A robot's leg has two hinges that bend up to 35° in opposite senses. They need a flexible cover that keeps dust out and helps to straighten the leg. Origin midway between the hinges, x along the leg.

- Hinges: 25 mm balls at x ±19.75 mm, joined and continued by 15 mm tubes.
- Studs on the tubes, 4.5 mm across and 0.7 mm high, above and below, at x 0 and ±40.25 mm, hold it in place.
- It must end before x -46.7 mm and +44.2 mm, where a mounting tab and a sensor's shelf begin.
- From x 24.2 mm outward, the corner of a servo case runs 13.4 mm from the leg's axis.
- It is fitted over the tab, whose girth is 83 mm.
- Dry outdoor use; 40 a year.

Fitting decides the material. The ends grip the 15 mm tubes with a 14.6 mm bore, whose girth is 46 mm, and must pass an 83 mm girth: a stretch of 1.8 times. Natural rubber does that and springs back. Outdoors, ozone cracks it where it is stretched, so the compound needs an antiozonant and wax.

It is pressed in a two-part mould round a core rod and blown off the rod, so the bulges inside need no split core.

The cover is 88 mm long and follows the leg: 18.4 mm at the waists and 27.6 mm over the balls. The wall is 1.9 mm at the waists, only 1.0 mm over the grooves there, and 1.2 mm over the balls, where it has to bend. A thicker wall there would meet the servo, which clears the bulge's flank by only about 0.4 mm.

Three grooves inside, 4.7 mm wide, catch the studs. They run all the way round, so the cover need not be turned to find them. Its spring force is small; the leg's tendon does the lifting and pressing.

The part in CadQuery (millimetres):

```python
"""Leg cover. The return spring of both knuckles; three grooves catch the links' studs."""

import math
import cadquery as cq

LINK = 39.5
TUBE_D, KNUCKLE_D = 15, 25
STUD_D, STUD_H, STUD_X = 4.5, 0.7, 20.5     # from the knuckles; one more in the middle
COVER_L, WAIST_D, BULGE_D, BULGE_BLEND = 88, 18.4, 27.6, 10
COVER_GRIP_D, COVER_INNER_BLEND = 14.6, 16  # stretches over the tubes


def outline(points, plane="XZ"):
    """A closed wire of straight lines; a point with a third number is reached by an arc of that radius."""
    wire = cq.Workplane(plane).moveTo(*points[0])
    for p in points[1:]:
        wire = wire.radiusArc(p[:2], p[2]) if len(p) > 2 else wire.lineTo(*p)
    return wire.close()


def cover_line(waist, bulge, blend):
    """Half the cover's length along its outside or inside: (x, radius) points, with the radii of the arcs."""
    run = math.sqrt((bulge + blend) ** 2 - (waist + blend) ** 2)
    u, r = run * bulge / (bulge + blend), (waist + blend) * bulge / (bulge + blend)
    return [(LINK / 2 - run, waist), (LINK / 2 - u, r, -blend), (LINK / 2 + u, r, bulge), (LINK / 2 + run, waist, -blend)]


def cover_half(inside):
    """The solid that half the cover's outside or inside encloses."""
    if inside:
        r, deep, w, x = COVER_GRIP_D / 2, TUBE_D / 2 + STUD_H, STUD_D / 2 + 0.1, LINK / 2 + STUD_X
        line = [(0, deep), (w, deep), (w + 0.8, r), *cover_line(r, KNUCKLE_D / 2 + 0.1, COVER_INNER_BLEND), (x - w - 0.8, r), (x - w, deep), (x + w, deep), (x + w + 0.8, r), (COVER_L / 2, r)]
    else:
        line = [(0, WAIST_D / 2), *cover_line(WAIST_D / 2, BULGE_D / 2, BULGE_BLEND), (COVER_L / 2, WAIST_D / 2)]
    return outline([(0, 0), *line, (COVER_L / 2, 0)], "XY").revolve(360, (0, 0, 0), (1, 0, 0))


cover = cover_half(False).cut(cover_half(True)).mirror("YZ", union=True)

result = cover
```
